Crews balance a broadcast camera on a tilting head by sliding it fore and aft. This plate holds the camera while they do so, and afterwards. Origin: centre of the supporting platform's top face, x toward the camera's back.

- Platform: 96 mm along x, 66 across, with M5 threads at ±22 both ways and an open window of 76 × 22 mm in its middle.
- Camera: flat base 76 mm wide, with a row of six 3/8-16 threads 12 mm deep, 38 mm apart, from x −50 to 140 in the middle setting. Two screws hold it, at x −12 and 102 in the middle setting. It must slide 50 mm each way.
- The screws go in from below. Their heads are 16 mm across and 5 high, with 13 mm of thread, and must not touch the platform.
- Load: 15 kg, at worst all on the rear screw.
- 20 a year, indoors.

The sliding range sets the length. The screws travel from x −62 to 152, so one slot serves both, and the plate runs from −80 to 170. It is as wide as the camera's base, 76 mm.

The slot is stepped: 10 mm wide for the thread, and 18 mm wide and 7 deep from below for the heads, which then lie 2 mm inside the plate. In 12 mm of thickness that leaves a 5 mm land to clamp on and 8 mm of thread in the camera.

A screw over the platform's solid ends can't be reached from below, so it moves to another thread. With the camera 30 mm forward, for instance, the front screw would lie at x −42 and goes to the thread at −4 instead. The window passes a head along 60 mm of its length and the threads are 38 mm apart, so one always lies over it.

Behind the platform the plate is free. Two pockets there, 9 mm deep, save weight. With 150 N on the rear screw, 96 mm past the start of the pockets, the moment is 14.4 N m. The section left has about 4,800 mm⁴, so the stress is near 23 N/mm² and the end sags about 0.2 mm.

I mill it from 6061 flat bar, underside first. Four countersunk M5 screws keep the top flat for the camera.

The part in OpenSCAD (millimetres):

```openscad
// Camera plate. A stepped slot for 3/8-16 tripod screws gives the camera its travel for balancing.

$fn = 96;

CLEARANCE = 5.5;  // M5
CRADLE_X = 48;
CAMERA_PLATE_X = [-80, 170];
CAMERA_PLATE_W = 76;
CAMERA_PLATE_T = 12;
CAMERA_PLATE_BOLTS = [44, 44];
CAMERA_SCREW_X = [-12, 102];  // 3/8-16 tripod screws
BALANCE = 50;
eps = 0.01;

start = CAMERA_PLATE_X[0];
end = CAMERA_PLATE_X[1];

// The convex outline inside corners [x, y, radius], each given by its signs towards the outside.
module outline() {
    hull()
        for (side = [-1, 1]) {
            translate([end - 6, side * (CAMERA_PLATE_W / 2 - 6)]) circle(r = 6);
            translate([start + 3, side * (CAMERA_PLATE_W / 2 - 3)]) circle(r = 3);
        }
}

module slot(width) {
    hull()
        for (x = [CAMERA_SCREW_X[0] - BALANCE, CAMERA_SCREW_X[1] + BALANCE])
            translate([x, 0]) circle(d = width);
}

module pocket() {
    hull()
        for (x = [CRADLE_X + 8 + 5, end - 6 - 5], y = [14 + 5, 33 - 5])
            translate([x, y]) circle(r = 5);
}

// For ISO 10642 screws, or for others whose cone is head times their size. The top is at z = 0.
module countersunk(m, depth, head = 2.24) {
    sink = (head * m - CLEARANCE) / 2;
    translate([0, 0, -depth - eps])
        cylinder(d = CLEARANCE, h = depth + 2 * eps);
    translate([0, 0, -sink])
        cylinder(r1 = CLEARANCE / 2, r2 = head * m / 2 + eps, h = sink + eps);
}

difference() {
    linear_extrude(CAMERA_PLATE_T) outline();

    translate([0, 0, -eps]) {
        linear_extrude(CAMERA_PLATE_T + 2 * eps) slot(10);
        linear_extrude(7 + eps) slot(18);

        // lightening pockets
        linear_extrude(9 + eps) {
            pocket();
            mirror([0, 1]) pocket();
        }
    }

    for (sx = [-1, 1], sy = [-1, 1])
        translate([sx * CAMERA_PLATE_BOLTS[0] / 2, sy * CAMERA_PLATE_BOLTS[1] / 2, CAMERA_PLATE_T])
            countersunk(5, CAMERA_PLATE_T);
}
```
